At the rear end of a hollow motor shaft, one piece must compress a brake clutch's spring, carry a magnetic encoder ring, and hold a small bearing that guides an inner tube. It turns at 3,000 rpm.

Heights run from the shaft's shoulder toward the encoder board:

- Shaft: 23.96 mm across below the shoulder, then a 21 mm undercut up to 1.3 mm, and M22 × 0.75 from there up to 4.5 mm.
- Spring: 29 mm inside and 36 mm outside. It stands on a washer at −1.3 mm and gives its 300 N at a length of 5 mm.
- Bearing: 26 mm outside, 5 mm wide, with its lower face at 4.8 mm.
- Encoder ring: a cup of 30 mm bore with a skirt just under 3 mm long. It must seat at 9.8 mm to keep its distance from the board at 12.7 mm.
- A solenoid stands 21.5 mm from the axis.
- 2,400 are needed yearly. No adjustment at assembly.

Three heights must come right without adjustment, so I make the piece a nut that is screwed home against the shaft's shoulder. Every height is then turned from that one seat.

It is 6061, turned from bar: light at 3,000 rpm, non-magnetic beside the encoder's tracks, and loaded by only 300 N. The thread is 4.8 mm long, and 3.2 mm of it engages, above the shaft's undercut. It goes on with threadlocker: the motor reverses, the spring pushes the nut off its seat, and a nut that backs off would rob the brake's clutch of its force.

A 28.5 mm neck guides the spring, and the flange above it starts at 3.7 mm, which leaves the spring exactly 5 mm. The neck ends 0.3 mm above the washer, so it never clamps the clutch itself. The flange is 39 mm across, clear of the solenoid. Two flats, 36 mm apart, take a spanner and don't cut into the spring's seat.

The end is turned to 29.96 mm for the ring. Inside it the bearing's pocket is 25.99 mm, a light press fit, with about 2 mm of wall between the two.

The part in build123d (millimetres):

```python
"""Large encoder hub. Z runs toward the encoder board, and the shaft's shoulder lies at z = 35.3."""

from build123d import *

EDGE = 0.5  # lead-in chamfer
FIT = 0.04
BEARING_GRIP = 0.01
BEARING_W, TUBE_BEARING_W = 7, 5
PLATE_T = 4
SLEEVE_FLANGE_T = 5
BRAKE_PLATE_T = 3
STAR_T = 1.5
CLUTCH_T = 1.5
SPRING_FITTED = 5
HUB_THREAD_L = 4.8
RING_T, RING_SKIRT, READER_GAP = 1.5, 3, 1.4  # encoder rings; from the board to a ring's face
BOARD_T = 1.6
LOWER_PILLAR = 18
MIDDLE_PILLAR = 8


class Size:
    """A joint size, with its heights along the shaft's axis; hub_seat is the shaft's shoulder."""

    def __init__(self, **sizes):
        vars(self).update(sizes)
        self.mouth = -self.out + self.rim_t + self.gap
        self.band_foot = self.rim_t - self.band_lap
        self.gear_face = self.mouth - 2
        self.gear_flange = self.gear_face + self.gear_body_l
        self.gear_back = self.gear_flange + self.gear_flange_t
        self.sleeve_face = self.gear_back + PLATE_T
        self.shoulder = self.sleeve_face + SLEEVE_FLANGE_T
        self.shoulder_top = self.shoulder + self.shoulder_t
        self.nose = self.gear_back - 6
        self.nose_end = self.gear_back + 3
        self.front_bearing = self.gear_back + 9
        self.stator = self.front_bearing + BEARING_W + 1 - self.overhang
        self.stack = self.stator + self.winding
        self.rotor_seat = self.stack + self.overhang
        self.stator_end = self.stack + self.stack_l + self.winding
        self.rear_bearing = self.stator_end + 1
        self.back = self.rear_bearing + BEARING_W + 2
        self.deck = self.back + BRAKE_PLATE_T
        self.star = self.deck + 1
        self.clutch = self.star - CLUTCH_T
        self.spring = self.star + STAR_T + CLUTCH_T
        self.hub = self.spring + 0.3
        self.encoder_board = self.deck + LOWER_PILLAR
        self.hub_end = self.encoder_board - READER_GAP - RING_T
        self.tube_bearing = self.hub_end - TUBE_BEARING_W
        self.hub_seat = self.tube_bearing - HUB_THREAD_L
        self.output_ring = self.encoder_board + BOARD_T + READER_GAP
        self.tube_end = self.output_ring + 5
        self.drive_board = self.encoder_board + BOARD_T + MIDDLE_PILLAR
        self.drive_top = self.drive_board + BOARD_T
        self.tube_start = self.gear_face - self.tube_grip - 1.5
        self.grommet_top = self.drive_top + self.grommet_neck
        self.cap_boss = self.drive_top + self.cap_pillar


LARGE = Size(
    name="Large", barrel_d=120, seam_d=114, swell=-5, out=83, port=63, rim_t=5, gap=8, band_lap=2, rim=50, cap=76, cap_round=5, pillar_r=51, port_draft=1.5, blend=6,
    wall=4, cap_wall=2, bolt=5, bolt_l=16, bolt_r=49, eye_d=11, key=4, key_l=12, key_seat=2.5, key_room=1.8, pilot_d=84, spigot=3, floor_r=58.5, shoulder_t=12,
    gear_d=107, gear_body_d=90, gear_body_l=36, gear_flange_t=10, gear_pilot_d=67, gear_boss_d=63, race_r=38, spline_d=63,
    gear_screw=4, gear_screw_l=30, gear_screws=12, gear_screw_r=49.5, cartridge_screw_l=18,
    output_screw=8, output_screw_l=16, output_screws=8, output_screw_r=21,
    sleeve_d=90, stator_d=85, stack_l=25, overhang=8, winding=4.5, rotor_d=54, rotor_bore=38, lead_r=37, lead_d=8, plate_screw_r=37,
    shaft_d=25, shaft_bore=19, nose_d=23, land_d=24, hub_thread=22, bearing_d=37, seal_d=32, boss_d=44, plate_r=45, brake_r=27,
    tube_d=18, tube_bore=15, tube_collar_d=21.5, tube_grip=7, tube_bearing_d=26, clutch_d=40, hub_d=39, hub_flats=36, hub_neck=28.5,
    ring_d=34, ring_bore=30, pole_w=1.5, grommet_d=14, grommet_bore=3.2, grommet_neck=4, band_stretch=2, cap_pillar=10,
    board_r=55, tab_r=41, tube_socket_r=36, rim_socket_r=32, motor_socket_r=30,
)


def steps(start, *lands):
    """The (r, z) outline of a stepped round; each land is (diameter, z at its end)."""
    points = []
    for diameter, end in lands:
        points += [(diameter / 2, start), (diameter / 2, end)]
        start = end
    return points


def half_section(outside, inside, edge=EDGE):
    """The closed (r, z) section of a turned piece, with its square outer corners chamfered."""
    loop, points = [Vector(p) for p in outside + inside[::-1]], []
    for before, corner, after in zip(loop[-1:] + loop, loop, loop[1:] + loop[:1]):
        come, go = corner - before, after - corner
        if corner.X > 0 and come.normalized().cross(go.normalized()).Z > 0.99:
            side = min(come.length, go.length)
            size = side if side < 0.49 else min(edge, round(0.58 * side, 2))
            points += [corner - come.normalized() * size, corner + go.normalized() * size]
        else:
            points.append(corner)
    return list(dict.fromkeys((round(p.X, 3), round(p.Y, 3)) for p in points))


def section_face(points):
    with BuildSketch(Plane.XZ) as face:
        with BuildLine():
            Polyline(*points, close=True)
        make_face()
    return face.sketch


def encoder_hub_section(s, thread_d):
    outside = steps(s.hub, (s.hub_neck, s.spring + SPRING_FITTED), (s.hub_d, s.hub_end - RING_SKIRT), (s.ring_bore - FIT, s.hub_end))
    return half_section(outside, steps(s.hub, (s.land_d, s.hub_seat), (thread_d, s.tube_bearing), (s.tube_bearing_d - BEARING_GRIP, s.hub_end)), 0.15)


s = LARGE

with BuildPart() as hub:
    revolve(section_face(encoder_hub_section(s, s.hub_thread)), Axis.Z)
    with Locations((0, 0, s.hub)), PolarLocations(s.hub_flats / 2, 2):
        Box(3, s.hub_d, s.hub_end - s.hub, align=(Align.MIN, Align.CENTER, Align.MIN), mode=Mode.SUBTRACT)

result = hub.part
```
